A gantry's second base beam has no motor; this pulley drives its belt from a keyed shaft that comes in from one side. Measured from the pulley's middle plane, two 6005 bearings (25 × 47 × 12 mm) sit between 20 and 32 mm on either side. The AT5 belt is 32 mm wide, has 5 mm pitch and must advance 150 mm a turn. The shaft is 16 mm in diameter with a 5 mm key and enters 26 mm deep. The housing's pocket is 56 mm high round the pulley. Peak torque is 24 N m in both directions, at up to 600 rpm. One is used in each machine, so 50 are made a year.

An advance of 150 mm at 5 mm pitch means 30 teeth, on an outside diameter of 46.5 mm. The toothed face is 36 mm wide, 2 mm more than the belt on each side. The tooth tips are rounded to 0.5 mm to spare the belt.

Pulley and journals are one piece of C45, turned and then hobbed, so the teeth run true to the bearings. Shoulders of 30 mm diameter stop the inner rings at 20 mm. The journals are ground to 25.01 mm for a press fit, with a 24.5 mm relief beside each shoulder where the wheel runs out.

The keyway is broached right through. Its corners lie 10.6 mm from the axis, so under the relief they leave 12.25 − 10.6 = 1.65 mm of wall, which is why the part is steel and not aluminium. At 24 N m the key carries 3 kN.

The model, in CadQuery:

```python
"""Far pulley."""

import math
import cadquery as cq

LEAD_IN = 0.5


def polar(r, degrees):
    return r * math.cos(math.radians(degrees)), r * math.sin(math.radians(degrees))


AT5_LAND = 0.6  # from the pitch line
TOOTH_PITCH, TEETH = 5, 30
RADIUS_PER_TOOTH = TOOTH_PITCH / (2 * math.pi)
PITCH_R = TEETH * RADIUS_PER_TOOTH
HOB_MODULE, HOB_SHIFT, FLANK_ANGLE, HOB_THICKER = 1.5, 0.96, 20, 1.65
TIP_R, ROOT_R = 0.5, 0.2
KEY5_SIDE, KEY5_HUB = 5, 2.3  # DIN 6885, with the hub keyway's depth
PULLEY_D, PULLEY_FACE, PULLEY_BORE = 46.5, 36, 16
PULLEY_SHOULDER, PULLEY_END = 20, 32
JOURNAL_D = 25.01  # k5 for a 6005 bearing
RUN_OUT_D, RUN_OUT_END = 24.5, PULLEY_SHOULDER + 1.5  # for the grinding wheel
PULLEY_HALF = [(30, PULLEY_SHOULDER),
               (RUN_OUT_D, PULLEY_SHOULDER), (RUN_OUT_D, RUN_OUT_END), (JOURNAL_D, RUN_OUT_END),
               (JOURNAL_D, PULLEY_END - LEAD_IN), (JOURNAL_D - 1, PULLEY_END)]  # turned outlines are (diameter, z)
PULLEY_BORE_HALF = [(PULLEY_BORE, PULLEY_END - LEAD_IN), (PULLEY_BORE + 1, PULLEY_END)]


def mirrored(half):
    return [(d, -z) for d, z in half[::-1]] + half


def turned(outline):
    """Revolves an outline of (diameter, z) with z rising."""
    points = [(0, outline[0][1])] + [(d / 2, z) for d, z in outline] + [(0, outline[-1][1])]
    return cq.Workplane("XZ").polyline(points).close().revolve(360, (0, 0), (0, 1))


def hub_keyway(side, depth, d, length):
    return cq.Workplane().box(d / 2 + depth, side, length, centered=(False, True, True))


def from_axis(edge):
    return math.hypot(edge.Center().x, edge.Center().y)


def toothed_rim():
    pressure, rolling = math.radians(FLANK_ANGLE), HOB_MODULE * TEETH / 2
    root, base = rolling + (HOB_SHIFT - 1.25) * HOB_MODULE, rolling * math.cos(pressure)
    gap = HOB_MODULE * (math.pi / 2 - 2 * HOB_SHIFT * math.tan(pressure)) + HOB_THICKER

    def flank(r, side):
        roll = math.acos(base / r)
        return polar(r, side * math.degrees(gap / (2 * rolling) + math.tan(roll) - roll - math.tan(pressure) + pressure))

    groove = (
        cq.Workplane()
        .moveTo(*flank(root, -1))
        .threePointArc((root, 0), flank(root, 1))
        .lineTo(*flank(PITCH_R - AT5_LAND, 1))
        .lineTo(PITCH_R, 0)
        .lineTo(*flank(PITCH_R - AT5_LAND, -1))
        .close()
        .extrude(PULLEY_FACE)
        .val()
    )
    grooves = cq.Workplane().polarArray(0, 0, 360, TEETH).eachpoint(lambda loc: groove.moved(loc))
    return (
        cq.Workplane()
        .circle(PULLEY_D / 2)
        .extrude(PULLEY_FACE)
        .cut(grooves)
        .edges("|Z").sort(from_axis)[2 * TEETH:].fillet(TIP_R)
        .edges("|Z").sort(from_axis)[:2 * TEETH].fillet(ROOT_R)
        .translate((0, 0, -PULLEY_FACE / 2))
    )


outline = mirrored(PULLEY_HALF)
bore = mirrored(PULLEY_BORE_HALF)

result = (
    toothed_rim()
    .union(turned(outline))
    .cut(turned(bore))
    .cut(hub_keyway(KEY5_SIDE, KEY5_HUB, PULLEY_BORE, 2 * PULLEY_END))
)
```
